- Once a turn it raises a lever that nods a toy dog's head and squeezes its sounder; then the lever must snap back.
- It sits on a gear's hub: ⌀4.7 with one flat 2.0 mm from the axis, 4.1 mm long, up to a ⌀6.2 shoulder. A coil spring, ⌀5.4 inside, presses on the cam's outer face with 0.6 to 1.4 N, and needs 1.5 mm of the hub's end to centre it.
- The lever's shoe is acetal, radius 4 mm, 2 mm thick. At rest it stands 4.2 mm from the axis. It must rise by 5 mm against about 10 N.
- Gear and cam slide 4 mm along the shaft, shoulder side first; the last 2.2 mm bring the cam under the shoe, at any angle.
- Another gear's tips pass 9.56 mm from the axis.
- 167 rpm, one way, anticlockwise seen from the spring's side; 21 mN m available; greased.
- 300,000 a year.

A slow lift and a sudden release make a snail. The radius grows evenly from 3.7 to 9.4 mm over 300 degrees, then falls back along a radial line. Spread like that, 10 N costs 10 × 5.7 / 5.24 = 11 mN m before friction. A steeper rise would soon use up the 21 available.

The low radius leaves 0.5 mm under the resting shoe, so the cam can slide in there. The high one stays inside the passing gear's tips. If the cam arrives at a high spot instead, it waits against the shoe's side until the low part comes round. A 0.3 mm bevel on the leading edge helps it in, and the tip is rounded to 0.5 mm.

It is 2.6 mm wide, which covers the shoe and leaves 1.5 mm of the hub for the spring. The bore is 0.1 mm tight on the hub, and its flat carries the torque.

I mould it in nylon, since acetal wears poorly on acetal. The gate is on the flat outer face, off the track.

The part in CadQuery (millimetres):

```python
"""Bark cam. A snail: it lifts slowly and lets go at once. Nylon under the acetal shoe: 10 N press with 24 MPa on the whole track, 52 on the last 0.4.
After that the shoe meets the bevel, and pushes the cam aside against the shift spring.
Built on the shaft's axis, as it stands before it slides in: the hub's shoulder is at z = 2.8, the spring is above, and z = 0 is the middle of the shoe's thickness."""

import math
import cadquery as cq


def toward(start, length, angle):
    return start[0] + length * math.cos(math.radians(angle)), start[1] + length * math.sin(math.radians(angle))


FACE = 2
SLIDER_X = -3.5
CRANK_X = -3.3
MESH = SLIDER_X + FACE - CRANK_X
LEVER_THICK = 2
CAM_X = LEVER_THICK / 2 + MESH
CAM_WIDE, CAM_LOW, CAM_HIGH, CAM_RISE, CAM_TIP_R, CAM_BEVEL = 2.6, 3.7, 9.4, 300, 0.5, 0.3
KEY_D = 4.6
KEY_FLAT = 1.95


def key(grow=0):
    """The seat of the bark cam: the flat turns it, and the shift spring keeps it on its shoulder."""
    radius, flat = KEY_D / 2 + grow, KEY_FLAT + grow
    half = math.sqrt(radius**2 - flat**2)
    return (
        cq.Workplane("XY")
        .workplane(offset=CAM_X)
        .moveTo(flat, -half)
        .lineTo(flat, half)
        .threePointArc((-radius, 0), (flat, -half))
        .close()
    )


def round_tip(curve, radius):
    """The rise up to its rounded tip, and the arc from there to the drop on the x axis."""
    low, high = curve.paramAt(0.9), curve.paramAt(1)
    for _ in range(50):
        middle = (low + high) / 2
        point = curve.positionAt(middle, mode="parameter")
        tangent = curve.tangentAt(middle, mode="parameter")
        if point.y - radius * tangent.x > radius:
            low = middle
        else:
            high = middle
    foot = cq.Vector(point.x + radius * tangent.y, 0)
    return curve.trim(curve.paramAt(0), middle), cq.Edge.makeTangentArc(point, tangent, foot), foot


seat = key().extrude(CAM_WIDE)
points = [toward((0, 0), CAM_LOW + (CAM_HIGH - CAM_LOW) * k / 12, CAM_RISE * (1 - k / 12)) for k in range(13)]
rise, tip, foot = round_tip(cq.Edge.makeSpline([cq.Vector(*p) for p in points]), CAM_TIP_R)
outline = (
    cq.Sketch()
    .edge(rise)
    .edge(tip)
    .segment((foot.x, foot.y), (CAM_LOW, 0))
    .arc((CAM_LOW, 0), toward((0, 0), CAM_LOW, (CAM_RISE - 360) / 2), points[0])
    .assemble()
)
part = (
    cq.Workplane("XY")
    .workplane(offset=CAM_X)
    .placeSketch(outline)
    .extrude(CAM_WIDE)
    .faces("<Z")
    .edges()
    .chamfer(CAM_BEVEL)
    .cut(seat)
)

result = part
```
